- Couples a plain motor-type shaft, 14 mm by 30 mm, to a small pinion, and runs in two bearings.
- All heights are from the motor face, where the shaft enters:
  - clamp ring, 17 mm bore, 4.5 to 15.5; the 3 mm tip of its keeper screw reaches in at height 10, to radius 7.3
  - nut M20 x 1, 16 to 21
  - bearing 7904, 20 mm bore, 21 to 30
  - shim, 30 to 31.5
  - bearing 7004, 20 mm bore, 31.5 to 43.5
  - pinion: its teeth start at 47. The shank is 10.03 mm for 11 mm of length, then a knurled tip of 9.03 mm to 15 mm.
- 7.6 N m at peak, reversing; 2,000 rpm.
- A recess 26 mm across surrounds the pinion end, from 44 to 47.5. Its axis lies 1 mm to one side of the hub's, which leaves a 23 mm collar 0.5 mm at the narrowest.
- 500 a year.

One turned piece of 42CrMo4, used as sold, keeps socket, journals and pinion seat in line. The bearings bring their own hard races, so it needs no hardening; the journals are ground.

The socket is 14 mm across and ends at 31, 1 mm beyond the shaft. At the clamp its neck is 16.96 mm, a wall of 1.5 mm. A 1 mm slit across both sides, up to height 15.5, lets the two halves close on the shaft and stops where the thread starts. A 3.2 mm hole at right angles to the slit gives the keeper screw's tip free room.

The thread runs out in a groove of 18.6 mm diameter, which leaves 2.3 mm over the socket. Behind it the 20 mm journal ends at a 23 mm collar, against which the nut clamps both inner rings and the shim.

The pinion's bore is 10 mm, then 9 mm for the knurl to cut into, and opens into the socket.

The model, in build123d:

```python
"""Hub."""

import math
from build123d import *

BREAK = 0.3  # broken edges
LEAD = 0.5  # lead-in of the socket, the thread and the knurl's bore
EDGE = 0.8  # chamfer at the mouth of the pinion's bore
PILOT_PLAY = 0.04  # off the neck, for play in the clamp ring
B7004 = (20, 42, 12)
B7904 = (20, 37, 9)
HUB_SHIM = (20, 25, 1.5)
SHANK_D = 10
SHANK_SEAT = 11
KNURL_D = 9
MOTOR_SHAFT = 14
MOTOR_SHAFT_L = 30
CLAMP_BORE = 17
CLAMP_FOOT = 4.5
CLAMP_TOP = 15.5
HUB_SLIT = 1
CLAMP_Z = (CLAMP_FOOT + CLAMP_TOP) / 2
KEEPER_HOLE = 3.2
ADAPTER_T = 16
NUT_Z = ADAPTER_T
NUT_T = 5
REAR_Z = NUT_Z + NUT_T
LAND_Z = REAR_Z + B7904[2]
FRONT_Z = LAND_Z + HUB_SHIM[2]
COLLAR_Z = FRONT_Z + B7004[2]
HUB_D = B7904[0]
HUB_COLLAR = 23
HUB_TOP = 47
THREAD_END, RUN_OUT_D, RUN_OUT_WIDE = REAR_Z - 0.5, 18.6, 1.5
SOCKET_FLOOR = MOTOR_SHAFT_L + 1
HUB_STEP = HUB_TOP - SHANK_SEAT - LEAD
UPRIGHT = (Align.CENTER, Align.CENTER, Align.MIN)


def half_section(corners):
    """Half of a round piece, from corners (diameter, height) or (diameter, height, chamfer)."""
    with BuildSketch(Plane.XZ) as section:
        with BuildLine():
            Polyline(*[(d / 2, z) for d, z in chamfered(corners)], close=True)
        make_face()
    return section.sketch


def chamfered(corners):
    points = []
    for k, (d, z, *cut) in enumerate(corners):
        for near in (corners[k - 1], corners[(k + 1) % len(corners)]) if cut else ():
            share = cut[0] / math.hypot((near[0] - d) / 2, near[1] - z)
            points.append((d + (near[0] - d) * share, z + (near[1] - z) * share))
        points += [] if cut else [(d, z)]
    return points


def hub_corners(collar, top):
    """The corners of the socket for the shaft, the clamp's neck, the nut's thread, the journal and its collar."""
    neck, journal = CLAMP_BORE - PILOT_PLAY, THREAD_END + RUN_OUT_WIDE
    return [(MOTOR_SHAFT, SOCKET_FLOOR), (MOTOR_SHAFT, CLAMP_FOOT, LEAD), (neck, CLAMP_FOOT, BREAK), (neck, CLAMP_TOP), (HUB_D, CLAMP_TOP, LEAD), (HUB_D, THREAD_END),
            (RUN_OUT_D, THREAD_END), (RUN_OUT_D, journal), (HUB_D, journal), (HUB_D, collar), (HUB_COLLAR, collar), (HUB_COLLAR, top, BREAK)]


def socket_cuts():
    """The slit, and the hole for the keeper screw's tip."""
    with BuildPart() as cuts:
        Box(HUB_COLLAR, HUB_SLIT, CLAMP_TOP, align=UPRIGHT)
        with Locations(Location((0, 0, CLAMP_Z), (-90, 0, 0))):
            Cylinder(KEEPER_HOLE / 2, CLAMP_BORE, align=UPRIGHT)
    return cuts.part


def shank_bore(top, step, lead):
    """The corners of the seat for a pinion's shank, and of the bore that its knurl cuts into."""
    return [(SHANK_D, top, lead), (SHANK_D, step), (KNURL_D, step - LEAD), (KNURL_D, SOCKET_FLOOR)]


with BuildPart() as hub:
    revolve(half_section([*hub_corners(COLLAR_Z, HUB_TOP), *shank_bore(HUB_TOP, HUB_STEP, EDGE)]), Axis.Z)
    add(socket_cuts(), mode=Mode.SUBTRACT)

result = hub.part
```
